At the outer end of a towed body's stabilizer, two 3 mm ABS skins and a flat ABS end plate need a common piece inside to join them and to rest on the steel spar. There the section is 370 mm long and 51 mm thick outside, growing toward the root by 0.4 mm in length for each millimetre; the spar is a 31.75 mm tube, 100 mm from the leading edge, and stops 4 mm short of the end plate's inner face. In deep, cold water the shell shrinks 2 mm along the spar and must be free to do so, a wave puts about 450 N on this end, and four pieces are needed each year.

The piece must bond to ABS and shrink with it, so it is ABS too, milled from 12 mm sheet. A laser would melt and char ABS this thick, and the fumes contain hydrogen cyanide. A metal rib would hold its size while the skins shrank, and load the glue.

The thickness comes from the spar. The tube stops 4 mm short of the end plate, so a 12 mm rib lying against that plate still has 8 mm of bearing on it. At 450 N that is 450 / (31.75 × 8), or about 1.8 MPa. The hole is 32.15 mm, 0.4 mm over the tube, and is not glued, so the shell slides as it shrinks.

The outline fits the skins at the rib's outer face, where the section is smallest. A square-cut edge then leaves about 0.3 mm along the flanks at the inner face, which the adhesive fills. At the swept leading edge the gap there grows to nearly 5 mm, so the rib bonds only near its outer face. About 6 mm of ABS remains above and below the spar. The rib ends 294 mm from the leading edge, before the space between the skins becomes too thin.

The model, in FreeCAD:

```python
"""Panel tip rib."""

import math
import FreeCAD as App
import Part
from FreeCAD import Vector

FOIL_T = 1.21
PLATE_T = 6.35
FOIL_ARCS, FOIL_TAIL_R, FOIL_EASE = ((0.024, 52), (0.165, 29), (1, 11)), 6, 2  # radii in chords, turns in degrees
FOIL_SEAM = 0.3  # the section is shared with surfaces of welded steel sheet: the gap between their sheets at the trailing edge
STAB_JOINT_Y = 495
STAB_TIP_Y = 862
STAB_CHORD = 510
STAB_TIP_CHORD = 370
PANEL_WALL, PANEL_RIB_T, PANEL_SPAR_D, PANEL_SPAR_AT = 3, 6, 31.75, 240
TIP_RIB_T = 12
PANEL_SPAN = STAB_TIP_Y - STAB_JOINT_Y - PLATE_T - PANEL_RIB_T


def polar(radius, angle):
    return Vector(radius * math.cos(math.radians(angle)), radius * math.sin(math.radians(angle)), 0)


def solve(rising, low, high):
    """Where a rising function passes zero."""
    if not rising(low) <= 0 <= rising(high):
        raise ValueError(f"no zero between {low} and {high}")
    for _ in range(40):
        middle = (low + high) / 2
        low, high = (low, middle) if rising(middle) > 0 else (middle, high)
    return low


def end_of(edge):
    return edge.valueAt(edge.LastParameter)


def trace(steps, depth=0):
    """The edges of the line that runs at a depth under the flank's face."""
    heading, edges = 270, []
    point = polar(depth, heading + 90)
    for size, turn in steps:
        if turn:
            radius = size - depth
            centre = point + polar(radius, heading + 90)
            middle, end = (centre + polar(radius, heading - 90 + part * turn) for part in (0.5, 1))
            edges.append(Part.Arc(point, middle, end).toShape())
        else:
            end = point + polar(size, heading)
            edges.append(Part.LineSegment(point, end).toShape())
        point, heading = end, heading + turn
    return edges


def half_foil(chord):
    """One flank of the streamlined section, from the leading edge at the origin."""
    def flank(turn):
        steps = [step for share, angle in FOIL_ARCS for step in ((share * chord, angle), (FOIL_EASE, 0))] + [(FOIL_TAIL_R * chord, turn)]
        last = trace(steps)[-1]
        return steps + [((chord - end_of(last).x) / last.tangentAt(last.LastParameter).x, 0)]

    return flank(solve(lambda turn: end_of(trace(flank(turn))[-1]).y + FOIL_T + FOIL_SEAM / 2, 1, 6))


def foil_section(chord, depth):
    """The section at a depth, as far as the end of the tail arcs."""
    first, *lower = trace(half_foil(chord), depth)[:-1]
    upper = [edge.mirror(Vector(0, 0, 0), Vector(0, 1, 0)) for edge in reversed(lower)]
    low, tail = end_of(first), end_of(lower[-1])
    nose = Part.Arc(Vector(low.x, -low.y, 0), Vector(depth, 0, 0), low).toShape()
    back = Part.LineSegment(tail, Vector(tail.x, -tail.y, 0)).toShape()
    return Part.Face(Part.Wire([nose, *lower, back, *upper]))


def foil_rib(chord, depth, thickness, spar_at, spar_hole, setback=0):
    """The spar is placed from the leading edge at the root, which lies ahead of the rib's by the setback."""
    rib = foil_section(chord, depth).extrude(Vector(0, 0, thickness))
    rib = rib.common(Part.makeBox(chord - 25 * depth, 2 * chord, thickness, Vector(0, -chord, 0)))
    return rib.cut(Part.makeCylinder(spar_hole / 2, thickness, Vector(spar_at - setback, 0, 0)))


def panel_chord(span):
    return STAB_CHORD + (STAB_TIP_CHORD - STAB_CHORD) * span / PANEL_SPAN


span = PANEL_SPAN
thickness = TIP_RIB_T

chord = panel_chord(span)

result = foil_rib(chord, PANEL_WALL + 0.05, thickness, PANEL_SPAR_AT, PANEL_SPAR_D + 0.4, STAB_CHORD - chord)
Part.show(result)
```
